- Datum: shaft axis, stator mid-plane; z rearward, angles from the pivot.
- Closes an alternator's rear, carries a bearing, earths and cools three thyristors (63 W together).
- Stator 125 across, end at z 14; winding to radius 59.2 up to z 18, then radii 44.7-57.4 to z 31; rotor to z 15.
- Bearing 15x35x11 from z 30.5, 293 N, sliding; wave washer 1.7 high behind, O-ring 34.5x1.5 round it.
- Shaft runs on out through the rear, in a spacer 20 across from z 41.5.
- Thyristor cans 12.79x4, knurled, base z 42, radius 29, 37/117/187°.
- M5 bolt washers at z 37.5, radius 66.5, every 90° from 45°.
- M12 pivot: radius 82, bracket face z 47, 260 N.
- M4 threads: z 55, radius 43.5, 6/75/160°; z 56, radius 44.3, -29.7° and 43.1, -127.9°; z 68, radius 49.5, -16/-100°; thermostat z 47.5, radius 33, 218°.
- Phase leads, 6 across: radius 50, 24/104/174°.
- Cover rim: 114 across, z 48.5.
- Air to 80 °C flows through; 20,000 a year.

The thyristors decide this part. It must conduct heat and current and still let air through, so it is die-cast in A380, with vents and side windows along the pull.

Each can is pressed into a 12.7 mm bore, 0.09 mm smaller than its knurl, in a boss 19 mm across. A 2.5 mm floor takes heat from the base. A 5 mm hole through it lets a failed can be driven out.

Fourteen ribs run outward inside the end wall, and a ring rib ties them together. They rise to z 20 inside the winding, 5 mm from the rotor, but only to z 36 behind it, 5 mm clear of the wire.

The bearing bore ends at z 43.2, which leaves the wave washer its 1.7 mm. The O-ring's groove is 1.25 mm deep for a 1.5 mm cord, so the ring is squeezed and grips the sliding bearing.

Cast posts bring the screw threads up to their heights, without separate spacers.

The part in FreeCAD (millimetres):

```python
"""Rear housing."""

import FreeCAD as App
import Part
from FreeCAD import Vector
from math import atan2, copysign, cos, degrees, radians, sin, sqrt, tan

TAP_DRILL = {4: 3.3, 5: 4.2, 6: 5}
CLEAR = {3: 3.2, 4: 4.5, 5: 5.5, 6: 6.6}
STEP_D, STACK = 125, 28  # diameter of the stator's seat, and the stator's length
HOUSING_R, INSIDE_R, RIM, END_WALL = 65, 61, 9.5, 3.5
DRAFT, CORE_DRAFT, EAR_DRAFT, STOCK = 1.5, 3, 1, 0.5
BOLT_R, BOLT_ANGLES, BOSS_W = 66.5, (45, 135, 225, 315), 12.5  # the lower bolts and windows mirror the upper ones
BOLT_CHANNEL_W, BOLT_CHANNEL_END = 7.5, 20
NOTCH_W, NOTCH_IN, SILL_R = 12.5, 56, 1.5
SHAFT_HOLE_D = 28
PIVOT_X, PIVOT_EYE_D, PIVOT_HOLE_D, PIVOT_SPREAD = 82, 24, 13, 34
ARM_T = 6
EYE_CHAMFER = 0.5
CAST_EDGE = 0.8
PAD_H = 0.4
REAR_PADS = [(77, 14), (77, -14)]
REAR_L, REAR_CORNER, REAR_BOSS = 46, 8, 37.5
REAR_WINDOWS, REAR_SILL, REAR_WINDOW_IN = [(13.5, 11), (27.5, 10)], 18.5, 57.8
REAR_EYE, REAR_ARM, REAR_ARM_END, REAR_EYE_END = 47, 48, 59.5, 63.5
REAR_GUSSET_R, GUSSET_GAP = 68.7, 29
REAR_BEARING, REAR_SEAT, REAR_FACED_D = (15, 35, 11), 30.5, 45  # ISO 15 size 6202
REAR_FLOAT = 1.7
O_RING_BORE, O_RING_CORD, O_RING_Z = 34.5, 1.5, 36  # keeps the sliding outer ring from creeping
O_GROOVE_D, O_GROOVE_W = O_RING_BORE + 2 * O_RING_CORD, 2
REAR_VENTS = [*[(a, 24, 36, 15) for a in (-3, 77, 267, 307)], (152, 24, 36, 10), *[(a, 42.5, 53, 10) for a in (54, 137, 212)]]
RIB_ANGLES, RIB_T, RIB_DRAFT = [*range(-3, 140, 20), 152, *range(167, 250, 20)], 3.3, 2  # cooling ribs inside the end wall
RIB_STEP, RIB_END, RIB_OUT, RIB_OUT_END = 40.5, 20, 55, 36  # tall inside the winding, low behind it
RING_RIB_R = 39  # between the two rows of vents
POST_D, PLATE_POST_D, POST_TAP = 8, 10, 8.5
COVER_R = 57
COVER_RIM = 48.5
COVER_WALL = 2
COVER_SCREWS, COVER_SEAT = [(49.5, -16), (49.5, -100)], 70  # radius, angle
PLATE_SEAT = 55
CELL_ANGLES = (37, 117, 187)
THYRISTOR_R = 29
CELL_H = 4
CELL_SEAT_D = 12.7
THYRISTOR_Z, CELL_BOSS_D, CELL_BOSS_END, KNOCK_OUT_D, CELL_CHAMFER = REAR_L - CELL_H, 19, 39.5, 5, 0.3
THERMOSTAT_AT = (33, 218)
THERMOSTAT_Z = 47.5
LEAD_R = 50
LEAD_TURN = -13
LEAD_GAP_D = 6.5
PLATE_SCREWS = [(43.5, 6), (43.5, 75), (43.5, 160)]
CASE_AT = (6, -28)
CASE_Z = 56
CASE_EARS = [(32.5, 6), (-32.5, -6)]
REAR_SEAT_END = REAR_SEAT + REAR_BEARING[2] + REAR_FLOAT
LEAD_IN = 0.5


def polar(radius, angle):
    return radius * cos(radians(angle)), radius * sin(radians(angle))


def lean(height, angle=DRAFT):
    return height * tan(radians(angle))


def spots(places):
    return [polar(*place) for place in places]


BOLTS = [polar(BOLT_R, a) for a in BOLT_ANGLES]
THYRISTORS = [polar(THYRISTOR_R, a) for a in CELL_ANGLES]
LEADS = [polar(LEAD_R, a + LEAD_TURN) for a in CELL_ANGLES]
BOARD_SCREWS = [(CASE_AT[0] + x, CASE_AT[1] + y) for x, y in CASE_EARS]
POSTS = {PLATE_SEAT: spots(PLATE_SCREWS), CASE_Z: BOARD_SCREWS, COVER_SEAT - COVER_WALL: spots(COVER_SCREWS)}
PARTING = RIM - STOCK


def join(shape, parts):
    return shape.fuse(parts).removeSplitter()


def trim(shape, parts):
    return shape.cut(parts).removeSplitter()


def placed(shape, places):
    """A copy of the shape at each (x, y)."""
    return [shape.translated(Vector(x, y, 0)) for x, y in places]


def turned(shape, angles):
    """A copy of the shape at each angle about z."""
    return [shape.rotated(Vector(0, 0, 0), Vector(0, 0, 1), a) for a in angles]


def chain(pieces):
    """A wire of lines (two points) and arcs (three points)."""
    return Part.Wire([(Part.Arc(*p) if len(p) == 3 else Part.LineSegment(*p)).toShape() for p in pieces])


def outline(corners, inset=0):
    """A closed wire through (x, y) or (x, y, corner radius), drawn in by inset."""
    points = [Vector(c[0], c[1], 0) for c in corners]
    area = sum(a.x * b.y - a.y * b.x for a, b in zip(points, points[1:] + points[:1]))
    inward = copysign(1, area)
    bends = []
    for i, corner in enumerate(corners):
        before = (points[i] - points[i - 1]).normalize()
        after = (points[(i + 1) % len(points)] - points[i]).normalize()
        turn = inward * before.cross(after).z  # positive at a convex corner
        share = 1 + before.dot(after)
        across = Vector(-before.y - after.y, before.x + after.x, 0) * inward
        point = points[i] + across * (inset / share)
        if len(corner) == 3:
            radius = corner[2] - copysign(inset, turn)
            reach = radius * abs(turn) / share
            centre = point + across * copysign(radius / share, turn)
            middle = centre + (point - centre).normalize() * radius
            bends.append((point - before * reach, middle, point + after * reach))
        else:
            bends.append((point,))
    pieces = []
    for last, bend in zip(bends[-1:] + bends[:-1], bends):
        pieces.append((last[-1], bend[0]))
        if len(bend) == 3:
            pieces.append(bend)
    return chain(pieces)


def revolved(corners):
    """A solid about z through (r, z) or (r, z, corner radius)."""
    face = Part.Face(outline(corners)).rotated(Vector(0, 0, 0), Vector(1, 0, 0), 90)
    return face.revolve(Vector(0, 0, 0), Vector(0, 0, 1), 360)


def tapered(plan, start, end, angle=DRAFT):
    """A prism that narrows from z = start to z = end, where plan(inset) draws its section."""
    foot = plan(0).translated(Vector(0, 0, start))
    top = plan(lean(abs(end - start), angle)).translated(Vector(0, 0, end))
    return Part.makeLoft([foot, top], True, True)


def drafted(corners, start, end, angle=DRAFT):
    """A prism on an outline that narrows from z = start to z = end."""
    return tapered(lambda inset: outline(corners, inset), start, end, angle)


def rod(d, start, end):
    return Part.makeCylinder(d / 2, end - start, Vector(0, 0, start))


def tapped_hole(d, mouth, depth):
    """A blind thread from z = mouth, toward +z if depth is positive, with the drilled hole beyond it."""
    way, core = depth / abs(depth), TAP_DRILL[d] / 2
    end = mouth + depth
    return revolved([(0, mouth), (d / 2, mouth), (d / 2, end), (core, end), (core, end + 2 * way), (0, end + 3 * way)])


def drum_plan(inset):
    """The drum's circle with its four bolt bosses, drawn in by inset."""
    radius, side, end = HOUSING_R - inset, BOSS_W / 2 - inset, BOLT_R + BOSS_W / 2 - inset
    corner, hollow = 4.5 - inset, 2.5 + inset
    y = BOSS_W / 2 + 2.5
    x = sqrt((HOUSING_R + 2.5) ** 2 - y ** 2)
    angle = degrees(atan2(y, x))
    corner_x, corner_y = polar(corner, 45)
    hollow_x, hollow_y = polar(hollow, 225 + angle / 2)
    half = [(end, side - corner), (end - corner + corner_x, side - corner + corner_y), (end - corner, side),
            (x, side), (x + hollow_x, y + hollow_y), polar(radius, angle)]
    boss = [(u, -v) for u, v in reversed(half)] + half + [polar(radius, 45), polar(radius, 90 - angle)]
    pieces = []
    for a in BOLT_ANGLES:
        turn = App.Rotation(Vector(0, 0, 1), a)
        p = [turn.multVec(Vector(u, v, 0)) for u, v in boss]
        pieces += [p[0:3], p[2:4], p[3:6], p[5:7], p[6:9], p[8:10], p[9:12], p[11:14]]
    return chain(pieces)


def shell(length, corner, boss_top, pockets):
    """The solid drum with its four bolt bosses and the pockets of its windows."""
    shoulder = HOUSING_R - lean(boss_top - PARTING)
    drum = join(tapered(drum_plan, PARTING, boss_top),
                [revolved([(0, boss_top), (shoulder, boss_top), (shoulder - lean(length - boss_top, CORE_DRAFT), length, corner), (0, length)])])
    skin, seams = drum.Shells[0], Part.makeCompound(drum.Edges)
    drum = trim(drum, pockets)
    rims = []
    for edge in drum.Edges:
        middle = Part.Vertex(edge.valueAt(sum(edge.ParameterRange) / 2))
        if middle.distToShape(skin)[0] < 0.01 < middle.distToShape(seams)[0]:
            rims.append(edge)
    return drum.makeFillet(CAST_EDGE, rims)


def channel_plan(inset):
    """The slot round a bolt, drawn in by inset."""
    r, inner, outer = BOLT_CHANNEL_W / 2 - inset, BOLT_R - BOLT_CHANNEL_W, BOLT_R
    a, b, c, d = Vector(inner, -r, 0), Vector(outer, -r, 0), Vector(outer, r, 0), Vector(inner, r, 0)
    return chain([(a, b), (b, Vector(outer + r, 0, 0), c), (c, d), (d, Vector(inner - r, 0, 0), a)])


def room(length, corner, boss_top, bolt_hole, bearing, seat, seat_end):
    """The inside of a housing as cast: round the winding, the bearing boss and the bolts."""
    floor, bore, boss = length - END_WALL, bearing[1] / 2 - STOCK, bearing[1] / 2 + 4
    mouth, step, pin = seat - STOCK, STACK / 2, (bolt_hole - STOCK) / 2
    inside = revolved([(0, PARTING), (INSIDE_R + lean(step - PARTING, CORE_DRAFT), PARTING), (INSIDE_R - lean(floor - step, CORE_DRAFT), floor, corner - 3),
                       (boss + lean(floor - mouth, CORE_DRAFT), floor, 1.5), (boss, mouth), (bore, mouth), (bore - lean(seat_end - seat), seat_end - STOCK, CAST_EDGE), (0, seat_end - STOCK)])
    inside = join(inside, turned(tapered(channel_plan, PARTING, BOLT_CHANNEL_END, CORE_DRAFT), BOLT_ANGLES))
    height = boss_top - BOLT_CHANNEL_END
    return join(inside, placed(Part.makeCone(pin, pin - lean(height), height, Vector(0, 0, BOLT_CHANNEL_END)), BOLTS))


def under_ear(gusset_r, arm):
    """The free room between the rim and an ear's arms."""
    return revolved([(gusset_r, PARTING), (2 * HOUSING_R, PARTING), (2 * HOUSING_R, arm), (gusset_r + lean(arm - PARTING, 2.5), arm)])


def ear(x, eye_d, spread, gusset_r, arm, arm_end, pocket_floor):
    """Two arms that run from gussets on the drum to an eye at (x, 0)."""
    flank = Vector(x, 0, 0) + Vector(*polar(eye_d / 2, 90 - spread))
    root = flank + Vector(*polar(48, 180 - spread))
    inner = eye_d / 2 - lean(arm_end - PARTING, EAR_DRAFT) - ARM_T
    apex, back = x + inner / sin(radians(spread)), 36
    arms = drafted([(44, -28), (root.x, -root.y, 2), (flank.x, -flank.y), (flank.x, flank.y), (root.x, root.y, 2), (44, 28)], PARTING, arm_end, EAR_DRAFT)
    pocket = [(u, side * lean(apex - u, spread)) for u, side in ((back, -1), (x - 5, -1), (x - 5, 1), (back, 1))]
    arms = trim(arms, [drafted(pocket, arm_end, pocket_floor, CORE_DRAFT)])
    arms = arms.makeFillet(CAST_EDGE, [e for e in arms.Edges if e.CenterOfMass.z > arm_end - 0.001])
    return trim(arms, [under_ear(gusset_r, arm)])


def eye(d, face, arm, end):
    start = face - STOCK
    return revolved([(0, start), (d / 2 - lean(arm - start), start), (d / 2, arm), (d / 2 - lean(end - arm, EAR_DRAFT), end, CAST_EDGE), (0, end)])


def eye_core(d, face, arm, end):
    start, waist = face - STOCK, d / 2 - 1
    return revolved([(0, start), (waist + lean(arm - start, 2), start), (waist, arm), (waist + lean(end - arm, 2), end), (0, end)])


def eye_cut(eye_d, d, face, end):
    """The spot face and the chamfered hole of an eye."""
    spot = eye_d / 2 + STOCK
    return revolved([(0, face - STOCK), (spot, face - STOCK), (spot, face), (d / 2 + EYE_CHAMFER, face), (d / 2, face + EYE_CHAMFER), (d / 2, end), (0, end)])


def window(inner, width, sill, top, corner=2, flare=3):
    """A pocket along the pull that opens the drum's side and shoulder."""
    outer = HOUSING_R + 10
    wide = width / 2 + lean(outer - inner, flare)
    return drafted([(inner, -width / 2, corner), (outer, -wide), (outer, wide), (inner, width / 2, corner)], top, sill)


def windows(sides, row, inner, sill, top, **shape):
    """The same row of windows, with round sill corners, on each side of the drum."""
    pockets = []
    for angle, width in row:
        pocket = window(inner, width, sill, top, **shape)
        edges = sorted([e for e in pocket.Edges if e.CenterOfMass.z < sill + 0.001], key=lambda e: e.CenterOfMass.x)
        pocket = pocket.makeFillet(SILL_R, edges[:-1])
        pockets += turned(pocket, [side + way * angle for side in sides for way in (1, -1)])
    return pockets


def vents(length, row):
    cuts = []
    for angle, inner, outer, half_angle in row:
        corners = [(r, side * lean(r, half_angle), 3) for r, side in ((inner, -1), (outer, -1), (outer, 1), (inner, 1))]
        cuts += turned(drafted(corners, length, length - END_WALL - 1, CORE_DRAFT), [angle])
    return cuts


def shaft_hole(length, d):
    return revolved([(0, length - 7), (d / 2 - lean(7, CORE_DRAFT), length - 7), (d / 2, length), (0, length)])


def post(foot, top, d=POST_D):
    root = d / 2 + lean(abs(top - foot))
    return revolved([(0, foot), (root + CAST_EDGE, foot), (root, foot + copysign(CAST_EDGE, top - foot)), (d / 2, top), (0, top)])


def seat_cuts(bearing, seat, seat_end, faced_d):
    """The stator's step, and the faced mouth and the bore of a bearing seat."""
    step, bore, faced = STEP_D / 2, bearing[1] / 2, faced_d / 2
    return [revolved([(0, RIM), (step + LEAD_IN, RIM), (step, RIM + LEAD_IN), (step, STACK / 2), (0, STACK / 2)]),
            revolved([(0, seat - STOCK), (faced, seat - STOCK), (faced, seat), (bore + LEAD_IN, seat), (bore, seat + LEAD_IN), (bore, seat_end), (0, seat_end)])]


def countersink(d, chamfer, top):
    """A 90 degree cone that chamfers a hole's mouth at z = top."""
    radius = d / 2 + chamfer
    return Part.makeCone(0, radius, radius, Vector(0, 0, top - radius))


REAR_BORE = (REAR_BEARING, REAR_SEAT, REAR_SEAT_END)
REAR_ROOM = (REAR_L, REAR_CORNER, REAR_BOSS, CLEAR[5], *REAR_BORE)


def cooling_rib(root):
    """Runs outward from the radius root, in the air that the fan draws through the end wall."""
    clear, foot, floor = REAR_FACED_D / 2 + 1, REAR_SEAT + 1, REAR_L - END_WALL
    rib = drafted([(root, -RIB_T / 2), (RIB_OUT, -RIB_T / 2), (RIB_OUT, RIB_T / 2), (root, RIB_T / 2)], floor, RIB_END, RIB_DRAFT)
    space = revolved([(0, floor), (0, foot), (clear, foot), (clear + lean(foot - RIB_END, CORE_DRAFT), RIB_END), (RIB_STEP, RIB_END),
                      (RIB_STEP + lean(RIB_OUT_END - RIB_END, CORE_DRAFT), RIB_OUT_END, 2), (RIB_OUT + 1, RIB_OUT_END), (RIB_OUT + 1, floor)])
    return rib.common(space).removeSplitter()


def ring_rib():
    """Ties the cooling ribs, and leads the thyristors' heat round the end wall."""
    floor = REAR_L - END_WALL
    root, tip = RIB_T / 2, RIB_T / 2 - lean(floor - RIB_OUT_END, CORE_DRAFT)
    return revolved([(RING_RIB_R - root, floor), (RING_RIB_R + root, floor), (RING_RIB_R + tip, RIB_OUT_END), (RING_RIB_R - tip, RIB_OUT_END)])


def cell_core():
    """A thyristor's pocket as cast, and the hole through which it is driven out."""
    floor, seat, hole = THYRISTOR_Z + STOCK, CELL_SEAT_D / 2 - STOCK, KNOCK_OUT_D / 2
    return revolved([(0, CELL_BOSS_END), (hole + lean(floor - CELL_BOSS_END, CORE_DRAFT), CELL_BOSS_END), (hole, floor), (seat - lean(CELL_H, CORE_DRAFT), floor), (seat, REAR_L), (0, REAR_L)])


def rear_casting():
    seat_in, seat_out = COVER_R - 2.5, COVER_R + 0.3
    pivot = [(PIVOT_X, 0)]
    casting = ear(PIVOT_X, PIVOT_EYE_D, PIVOT_SPREAD, REAR_GUSSET_R, REAR_ARM, REAR_ARM_END, REAR_BOSS + 2)
    casting = trim(casting, [window(INSIDE_R - 5, GUSSET_GAP, PARTING, REAR_BOSS + 2, flare=0)])
    casting = trim(casting, [revolved([(0, PARTING), (COVER_R - 1, PARTING), (COVER_R - 1, COVER_RIM), (COVER_R + 0.6, COVER_RIM), (COVER_R + 1.2, REAR_ARM_END), (0, REAR_ARM_END)])])
    casting = join(casting, [shell(REAR_L, REAR_CORNER, REAR_BOSS, windows((90, 180, 270), REAR_WINDOWS, REAR_WINDOW_IN, REAR_SILL, REAR_L, corner=2.5, flare=6))])
    casting = join(casting, [revolved([(seat_in - 0.2, REAR_L - 1), (seat_out + 0.2, REAR_L - 1), (seat_out, COVER_RIM), (seat_in, COVER_RIM)])])  # the cover's seat
    casting = join(casting, placed(rod(ARM_T - 1, REAR_ARM - PAD_H, REAR_ARM), REAR_PADS))
    casting = join(casting, placed(eye(PIVOT_EYE_D, REAR_EYE, REAR_ARM, REAR_EYE_END), pivot))
    casting = trim(casting, placed(eye_core(PIVOT_HOLE_D, REAR_EYE, REAR_ARM, REAR_EYE_END), pivot))
    casting = trim(casting, [room(*REAR_ROOM), *vents(REAR_L, REAR_VENTS), shaft_hole(REAR_L, SHAFT_HOLE_D)])
    for top, places in POSTS.items():
        casting = join(casting, placed(post(REAR_L, top, PLATE_POST_D if top == PLATE_SEAT else POST_D), places))
    casting = join(casting, placed(post(REAR_L, THERMOSTAT_Z, PLATE_POST_D), [polar(*THERMOSTAT_AT)]))
    casting = join(casting, placed(post(REAR_L - END_WALL, CELL_BOSS_END, CELL_BOSS_D), THYRISTORS))
    casting = trim(casting, placed(cell_core(), THYRISTORS))
    ribs = []
    for a in RIB_ANGLES:
        ribs += turned(cooling_rib(THYRISTOR_R + KNOCK_OUT_D / 2 + 1 if a in CELL_ANGLES else REAR_BEARING[1] / 2 + 2), [a])
    casting = join(casting, ribs)
    casting = join(casting, [ring_rib()])
    casting = trim(casting, turned(window(NOTCH_IN, NOTCH_W, REAR_BOSS, COVER_RIM, corner=5), BOLT_ANGLES))
    return trim(casting, placed(shaft_hole(REAR_L, LEAD_GAP_D), LEADS))


housing = rear_casting()
housing = trim(housing, [Part.makeBox(400, 400, RIM, Vector(-200, -200, 0))])
housing = trim(housing, [*seat_cuts(*REAR_BORE, REAR_FACED_D), rod(O_GROOVE_D, O_RING_Z - O_GROOVE_W / 2, O_RING_Z + O_GROOVE_W / 2)])
housing = trim(housing, placed(rod(CELL_SEAT_D, THYRISTOR_Z, REAR_L), THYRISTORS))
housing = trim(housing, placed(countersink(CELL_SEAT_D, CELL_CHAMFER, REAR_L), THYRISTORS))
housing = trim(housing, placed(rod(4, REAR_L - END_WALL, THERMOSTAT_Z), [polar(*THERMOSTAT_AT)]))
housing = trim(housing, placed(eye_cut(PIVOT_EYE_D, PIVOT_HOLE_D, REAR_EYE, REAR_EYE_END), [(PIVOT_X, 0)]))
housing = trim(housing, placed(countersink(PIVOT_HOLE_D, EYE_CHAMFER, REAR_EYE_END), [(PIVOT_X, 0)]))
housing = trim(housing, placed(rod(CLEAR[5], BOLT_CHANNEL_END, REAR_BOSS), BOLTS))
for top, places in POSTS.items():
    housing = trim(housing, placed(tapped_hole(4, top, -POST_TAP), places))

result = housing
Part.show(result)
```
